- Job: hinge pin between the back section and the leg section of a tilt table, one on each side at the patient's hip.
- Datum: outer face of the back frame's tube, measuring inwards.
- 0 to 40 mm: the tube, with 20 mm holes in both walls.
- 40 to 44 mm: room for shims and a bush flange.
- 44 to 54 mm: a steel lug with a lined bush of 20 mm bore.
- An M5 threaded insert lies flush in the tube's outer face, 20 mm from the hinge axis.
- A knob on a stem with a 14 mm long M10 end, threaded over its last 11 mm, is to be carried on the hinge axis, outside.
- Load: about 5.5 kN across each pin when a patient sits on the head end. The hinge turns through 10°.
- It must come out from the outside for service, after years in place.
- 300 a year; wiped with disinfectant.

Everything has to happen from the outside, so the pin gets a head there. I turn it from C45 and zinc plate it. The shank is 19.96 mm, to run in the 20 mm bush, and 56 mm long, so it passes the lug by 2 mm. Its tip is chamfered to find the bush through the shims.

The head is 50 mm across and 4 mm thick. That makes room for a 5.5 mm hole at 20 mm radius, where one M5 screw stops the pin from turning or creeping out.

An M10 thread, 18 mm deep, runs down the middle. It carries the knob's stem, and with the stem removed it takes a puller.

The load acts about 9 mm beyond the tube: 5,500 × 9 ÷ 785 mm³ = 63 MPa. The thread ends well before that section, so it doesn't weaken it.

CAD program (CadQuery, mm):

```python
"""Frame pin. The tube's outer face is at z = 0, under the head; inwards is -z."""

import cadquery as cq

PITCH = {3: 0.5, 4: 0.7, 5: 0.8, 6: 1, 8: 1.25, 10: 1.5, 16: 2}
CLEAR = {3: 3.4, 4: 4.5, 5: 5.5, 6: 6.6, 8: 9, 10: 11}
LEAD_IN = 0.5
RUN = 0.04  # play of an f7 pin, taken off the pin
PIN_D = 20
PIN_FLANGE = 50
PIN_KEEPER = 20
FLANGE_T, PIN_REACH, PULLER_THREAD = 4, 12, 18
PIVOT_ROOM = 4
BACK_TUBE = 40


def turned(*corners):
    """Revolves a (radius, z) profile."""
    return cq.Workplane("XZ").polyline(corners).close().revolve(360, (0, 0, 0), (0, 1, 0))


def tap(d, top, depth):
    """A blind tapped hole, drilled three pitches deeper."""
    core, deep = d - PITCH[d], depth + 3 * PITCH[d]
    return turned(
        (0, top),
        (d / 2, top),
        (d / 2, top - depth),
        (core / 2, top - depth),
        (core / 2, top - deep),
        (0, top - deep - 0.3 * core),
    )


d = PIN_D
grip = BACK_TUBE + PIVOT_ROOM
flange = PIN_FLANGE
keeper = PIN_KEEPER
puller = True

r, long = (d - RUN) / 2, grip + PIN_REACH
pin = turned(
    (0, -long),
    (r - 1, -long),
    (r, 1 - long),
    (r, 0),
    (flange / 2, 0),
    (flange / 2, FLANGE_T - LEAD_IN),
    (flange / 2 - LEAD_IN, FLANGE_T),
    (0, FLANGE_T),
)
pin = pin.cut(cq.Workplane("XY").center(keeper, 0).circle(CLEAR[5] / 2).extrude(FLANGE_T))
if puller:
    pin = pin.cut(tap(10, FLANGE_T, PULLER_THREAD))

result = pin
```
